Design the upright left wing of a butterfly-shaped toy quadcopter. It is there for looks only, and every gram shortens the flight.

With x to the right, y forward and z up from the floor, it is glued to a foam ramp that starts at x = −16.5, z = 29.5 mm and rises outward at 58°. The ramp is 5 mm high and runs from y = −27 to 6. A key in its middle, at y = −10.5, is 6 mm wide and 2 mm high. Two air inlets, 55 mm across, lie in the flat wing below at (−58, ±31) and draw air down at about 6 m/s, so the piece should cover little of them. Nothing may stand higher than 70 mm. It will be bent by hands and must spring back. Yearly need: 100,000.

PET film 0.15 mm thick is light, springs back and can be die-cut in one stroke. The outline has a fore and a hind lobe, 113 mm long in all and 37 mm out from the root.

Flat film this thin would flop at the lobes' tips. After cutting, it is heat-set over a form: the first 10 mm stay straight, of which the lowest 5.8 mm lie on the ramp, then the film curls outward on a 65 mm radius. The curl stiffens it along its length, as in a tape measure. The top ends near z = 58 mm, and in plan the film covers only about 10 mm of the inlets' inner edges, well above them.

A notch 6.2 mm wide and 2.6 mm deep in the root drops over the key. It sets the position along y while the glue dries, with 0.1 mm of play a side.

The part in CadQuery (millimetres):

```python
"""Left raised wing."""

import math
import cadquery as cq

WING_TOP = 29.5
RAMP_Y = (-27, 6)  # a raised wing is glued to it
FILM = 0.15
ROOT_X = 16.5
ROOT_ANGLE = 58  # over the wing
ROOT_RUN = 10
CURL_R = 65
CURL_ANGLE = 27
LEAN = 47  # of the plane that the outline is drawn in
FORE_LOBE = [(0, 6), (5.5, 23), (11, 34.5), (20.5, 45), (30, 52), (35, 49.5), (35.5, 38), (34.5, 23), (34, 9), (30.5, -3)]  # out from the root, y
HIND_LOBE = [(35.5, -14), (37, -28), (34, -43), (28, -54), (23.5, -60), (21, -61.3), (18.5, -60.1), (13, -54), (6, -41), (0, -27)]
NOTCH = (6.2, 2.6)  # width, depth


def leaning(origin, angle):
    """A plane whose x rises to the right by that angle, with y to the head."""
    a = math.radians(angle)
    return cq.Plane(origin, (math.cos(a), 0, math.sin(a)), (-math.sin(a), 0, math.cos(a)))


def curl_point(radius, angle):
    """A point of the curl, from the root's lower edge and along the root."""
    a = math.radians(angle)
    return (ROOT_RUN + radius * math.sin(a), radius * math.cos(a) - CURL_R)


def film_lobes():
    """The free edge: the fore lobe from the root, and the hind lobe back to it."""
    return (
        cq.Workplane(leaning((ROOT_X, 0, WING_TOP + FILM), LEAN))
        .moveTo(*FORE_LOBE[0])
        .spline(FORE_LOBE[1:], includeCurrent=True)
        .spline(HIND_LOBE, includeCurrent=True)
        .lineTo(-1, HIND_LOBE[-1][1])
        .lineTo(-1, FORE_LOBE[0][1])
        .close()
    )


def make_right_raised_wing():
    a = math.radians(ROOT_ANGLE)
    outer, inner = CURL_R + FILM / 2, CURL_R - FILM / 2
    film = (
        cq.Workplane(cq.Plane((ROOT_X, 70, WING_TOP + FILM), (math.cos(a), 0, math.sin(a)), (0, -1, 0)))
        .moveTo(0, FILM / 2)
        .lineTo(ROOT_RUN, FILM / 2)
        .threePointArc(curl_point(outer, CURL_ANGLE / 2), curl_point(outer, CURL_ANGLE))
        .lineTo(*curl_point(inner, CURL_ANGLE))
        .threePointArc(curl_point(inner, CURL_ANGLE / 2), (ROOT_RUN, -FILM / 2))
        .lineTo(0, -FILM / 2)
        .close()
        .extrude(140)
    )
    outline = film_lobes().extrude(10).union(film_lobes().extrude(-10))
    notch = (
        cq.Workplane(leaning((ROOT_X, 0, WING_TOP + FILM), ROOT_ANGLE))
        .center(0, sum(RAMP_Y) / 2)
        .box(2 * NOTCH[1], NOTCH[0], 2)
    )
    return film.intersect(outline).cut(notch)


result = make_right_raised_wing().mirror("YZ")
```
